A small robot cages a 75 mm ball on the floor with two arms that swing down, one on each side. We need the finger for the end of an arm. The arm is a straight beam with 4.9 mm holes every 8 mm from its pivot, and the finger is pinned flat on its outer face through the holes at 24 and 40 mm. The pivot is 96.8 mm above the floor, and the ball's centre lies 17.7 mm ahead of it. At the end of travel the arm points 24° below level. There the finger must stop the ball from rolling forward without touching it at rest; its inner face runs 28 mm from the ball's middle plane. The drive can stall at 0.5 N·m against one finger. Its end holes should take the kit's cross axles, 4.7 mm over 1.85 mm arms. Pupils handle it daily. 400,000 a year.

A straight finger passes over the ball. At 28 mm from its middle plane the ball is only 62 mm high, and a straight tip 64 mm out still clears 67 mm. So the finger bends down by 53.13° at the 40 mm hole and runs on for 24 mm. Its tip hole then lies 57 mm above the floor and 42 mm ahead of the pivot. The finger clears the ball by about 1.8 mm, and the ball can roll forward about 3.5 mm.

It is ABS, moulded in two plates, 7.4 mm wide and 7.8 mm thick, with seven holes on the 8 mm grid. The sides taper 1.2° from the middle plane. Pockets 2.9 mm deep from both faces leave a 2 mm web between holes and keep the walls even. Both end holes are cross-shaped.

Stall gives 0.5 / 0.0577 = 8.7 N at the tip. Over 24 mm, on a section of 46 mm³ through a hole, that is under 5 MPa.

CAD program (CadQuery, mm):

```python
"""Finger beam. The origin is the middle of the bend's hole, which lies on the arm's 40 mm hole; X runs back along the arm toward its pivot, and Y points down from the arm."""

import math
import cadquery as cq

BEAM_DRAFT = 1.2
PITCH = 8
BEAM_W, BEAM_T = 7.4, 7.8
HOLE_D, SINK_D, SINK_H, SINK_SLOPE = 4.9, 6.2, 0.8, 15
POCKET_L, POCKET_W, POCKET_H, EYE_D = 2.8, 5, 2.9, 7
POCKET_DRAFT = 1.6
BEND = 53.13  # of the 3-4-5 triangle
AXLE_D = 4.7
AXLE_ARM = 1.85
CROSS_GRIP, CROSS_FLARE = 5.8, 2
CROSS_TIP_PLAY, CROSS_ARM_PLAY, CROSS_RIB_W = 0.1, 0.04, 0.6  # a cross hole is free on its axle but for two low ribs, which are HUB_FIT tight; the axle's flanks carry the torque
HUB_FIT = 0.02


def polar(r, angle):
    return r * math.cos(math.radians(angle)), r * math.sin(math.radians(angle))


def pin_hole():
    """A pin hole through one beam thickness, counterbored at both ends."""
    face, floor = BEAM_T / 2, BEAM_T / 2 - SINK_H
    sink = SINK_D / 2 - SINK_H * math.tan(math.radians(SINK_SLOPE))
    half = [(0, face + 0.5), (SINK_D / 2, face + 0.5), (SINK_D / 2, face), (sink, floor), (HOLE_D / 2, floor)]
    profile = half + [(r, -z) for r, z in reversed(half)]
    return cq.Workplane("XZ").polyline(profile).close().revolve(360, (0, 0), (0, 1))


def cross(d, arm, height):
    return (
        cq.Workplane("XY")
        .box(d + 1, arm, height)
        .union(cq.Workplane("XY").box(arm, d + 1, height))
        .intersect(cq.Workplane("XY").circle(d / 2).extrude(height, both=True))
    )


def cross_hole():
    """An axle hole that grips about z = 0 and opens toward both ends as a lead-in."""
    d, arm = AXLE_D + CROSS_TIP_PLAY, AXLE_ARM + CROSS_ARM_PLAY

    # the grip, with a rib at each end of one slot
    grip = (
        cross(d, arm, CROSS_GRIP)
        .cut(cq.Workplane("XY").box(2 * AXLE_D, CROSS_RIB_W, CROSS_GRIP + 1))
        .union(cross(AXLE_D - HUB_FIT, AXLE_ARM, CROSS_GRIP))
    )

    # the lead-ins, widest at the faces of the beam
    low = -BEAM_T / 2 - 0.1
    depth = -CROSS_GRIP / 2 - low
    grow = depth * math.tan(math.radians(CROSS_FLARE))
    mouth = cq.Workplane("XY", origin=(0, 0, low))
    lead_in = (
        mouth.rect(d + 1, arm + 2 * grow).extrude(depth, taper=CROSS_FLARE)
        .union(
            cq.Workplane("XY", origin=(0, 0, low))
            .rect(arm + 2 * grow, d + 1)
            .extrude(depth, taper=CROSS_FLARE)
        )
        .intersect(
            cq.Workplane(obj=cq.Solid.makeCone(d / 2 + grow, d / 2, depth, cq.Vector(0, 0, low), cq.Vector(0, 0, 1)))
        )
    )
    return grip.union(lead_in).union(lead_in.mirror("XY"))


def pockets():
    """The waisted pockets between two holes, sunk from both faces of a beam."""
    low = -BEAM_T / 2 - 0.1
    depth = POCKET_H + 0.1
    grow = depth * math.tan(math.radians(POCKET_DRAFT))
    pocket = (
        cq.Workplane("XY", origin=(0, 0, low))
        .rect(POCKET_L, POCKET_W)
        .extrude(depth, taper=POCKET_DRAFT)
    )
    for x in (-PITCH / 2, PITCH / 2):
        eye = cq.Solid.makeCone(EYE_D / 2, EYE_D / 2 + grow, depth, cq.Vector(x, 0, low), cq.Vector(0, 0, 1))
        pocket = pocket.cut(cq.Workplane(obj=eye))
    return pocket.mirror("XY", union=True)


def beam_holes(long, short=1, angle=90):
    """Hole centres: from the end of the first leg (along X) to the corner at the origin, then out along the second."""
    return [(n * PITCH, 0) for n in range(long - 1, -1, -1)] + [polar(n * PITCH, angle) for n in range(1, short)]


def leg(holes, angle):
    """The upper half of a leg from the origin, full size at z = 0."""
    length = (holes - 1) * PITCH
    return (
        cq.Workplane("XY")
        .center(*polar(length / 2, angle))
        .slot2D(length + BEAM_W, BEAM_W, angle)
        .extrude(BEAM_T / 2, taper=BEAM_DRAFT)
    )


def beam(long, short, angle, crosses=()):
    body = leg(long, 0).union(leg(short, angle)).mirror("XY", union=True)

    holes = beam_holes(long, short, angle)
    pin, axle, pocket = pin_hole(), cross_hole(), pockets()
    for n, (x, y) in enumerate(holes):
        if n in crosses:
            turn = 0 if n < long else angle
            body = body.cut(axle.rotate((0, 0, 0), (0, 0, 1), turn).translate((x, y, 0)))
        else:
            body = body.cut(pin.translate((x, y, 0)))

    for n, (a, b) in enumerate(zip(holes, holes[1:])):
        turn = 0 if n < long - 1 else angle
        middle = ((a[0] + b[0]) / 2, (a[1] + b[1]) / 2, 0)
        body = body.cut(pocket.rotate((0, 0, 0), (0, 0, 1), turn).translate(middle))
    return body


result = beam(4, 4, 180 - BEND, crosses=(0, 6))
```
